The sheet described here is stacked 116 mm high to form the core of a ten-pole motor rotor. It sits on a 44.95 mm shaft with an 8 mm key whose top is 25.5 mm from the axis. Ten flat-backed magnets, 18 mm wide and 5 mm thick, go round it in each of four equal rows, glued on, with their crowns at radius 34.5 mm. To calm the torque, the two outer rows must stand 3° away from the two inner ones. The rotor turns at up to 6,000 rpm, passes on 79.7 Nm and has to be near balance before it is corrected. At 232 sheets a motor the yearly need is 696,000.

At 696,000 a year a progressive die is clearly right. The strip is 0.5 mm M400-50A with bonding varnish, so the baked stack needs no rivets.

The ten flats lie 29.5 mm from the axis, 5 mm under the magnets' crowns. Between them stand nubs 0.8 mm high that leave each magnet 0.1 mm a side, so they place it while the glue cures.

The flats are turned 1.5° off the keyway. A sheet turned over is 1.5° off the other way, so one die gives both row positions, 3° apart.

The keyway is 8.06 mm wide and 0.4 mm deeper than the key, which leaves a void. A 3.2 mm notch in the bore, nearly opposite, offsets it. The notch lies at 165°, to one side, so it also shows which way up the sheet is. Over the keyway 3.5 mm of steel remain.

CAD program (OpenSCAD, mm):

```openscad
// Rotor lamination.

$fn = 192;

SHEET_T = 0.5;
CORE_SEAT_D = 45;
KEY_W = 8;
KEY_H = 7;
KEY_DEPTH = 4;
POLES = 10;
STAGGER = 3;
CORE_FLAT_R = 29.5;
NUB_H = 0.8;
MAGNET_W = 18;
CORE_NOTCH_D = 3.2;  // offsets the keyway's void; lying to one side
CORE_NOTCH_ANGLE = 165;

function turn(p, angle) = [
    p.x * cos(angle) - p.y * sin(angle),
    p.x * sin(angle) + p.y * cos(angle)
];

// Ten flats for the magnets with a nub between them, half the stagger off the keyway:
// turned over, a lamination gives the other rows.
module rotor_outline() {
    half = MAGNET_W / 2 + 0.1;
    flat = [
        [CORE_FLAT_R + NUB_H, -half - 0.2],
        [CORE_FLAT_R, -half],
        [CORE_FLAT_R, half],
        [CORE_FLAT_R + NUB_H, half + 0.2]
    ];
    polygon([for (k = [0 : POLES - 1], c = flat) turn(c, STAGGER / 2 + k * 360 / POLES)]);
}

module keyway() {
    x0 = CORE_SEAT_D / 2 - 2;
    x1 = CORE_SEAT_D / 2 + KEY_H - KEY_DEPTH + 0.4;
    width = KEY_W + 2 * 0.03;
    offset(r = 0.3) offset(delta = -0.3)
        translate([x0, -width / 2]) square([x1 - x0, width]);
}

linear_extrude(height = SHEET_T)
    difference() {
        rotor_outline();
        circle(d = CORE_SEAT_D);
        keyway();
        rotate(CORE_NOTCH_ANGLE) translate([CORE_SEAT_D / 2, 0]) circle(d = CORE_NOTCH_D);
    }
```
